Water and paint mist must not pass between a robot's cast base and the flat steel panel, 4 mm thick and 115 x 127 mm, that closes its 92 x 104 mm rear window. From the window's centre the panel's eight M4 screws lie at 0 and ±52 mm across and 0 and ±57 mm up, with none at the centre; the window's corners have an 8.5 mm radius and the panel's 4 mm, both faces are flat, and the panel comes off for service. We need 800 of these seals a year.

Two flat faces and a stiff panel suit a plain flat gasket. NBR stands oil and water, and a 1 mm sheet squeezed to 0.8 mm takes up the coating and small errors of the faces. Ketones, esters and aromatics in solvent-borne paint swell NBR. The mist meets only the frame's outer edge, so look at that edge whenever the panel is off, and replace a frame that has swollen.

The outside follows the panel and the inside follows the window, which leaves a frame 11.5 mm wide. The screws pass through 4.2 mm holes, so they also hold the frame in place while the panel goes on. At the middle screws of the top and bottom edges the frame swells 0.5 mm into the window, which keeps 3.4 mm of rubber between hole and opening.

A steel-rule die cuts outline, window and holes in one stroke. It is cheap enough for 800 a year, where a moulded seal would need a mould and a groove in the casting.

The model, in CadQuery:

```python
"""Panel gasket. X runs across, Y up and Z from the panel to the base; the window's centre is at X = 0, Y = 66."""

import cadquery as cq

GASKET = 1
WINDOW = (92, 104, 66)  # in the rear face: wide, high, middle
PANEL, PANEL_HOLES = (115, 127), [(y, z) for y in (-52, 52, 0) for z in (9, WINDOW[2], 123) if y or z != WINDOW[2]]

points = PANEL_HOLES
m = 4

outside = (
    cq.Workplane("XY")
    .center(0, WINDOW[2])
    .rect(*PANEL)
    .extrude(GASKET)
    .edges("|Z")
    .fillet(4)
)
inside = (
    cq.Workplane("XY")
    .center(0, WINDOW[2])
    .rect(*WINDOW[:2])
    .extrude(GASKET)
    .edges("|Z")
    .fillet(8.5)
)

opening = inside.cut(cq.Workplane("XY").pushPoints(points).circle(m / 2 + 3.5).extrude(GASKET))
holes = cq.Workplane("XY").pushPoints(points).circle((m + 0.2) / 2).extrude(GASKET)

result = outside.cut(opening).cut(holes)
```
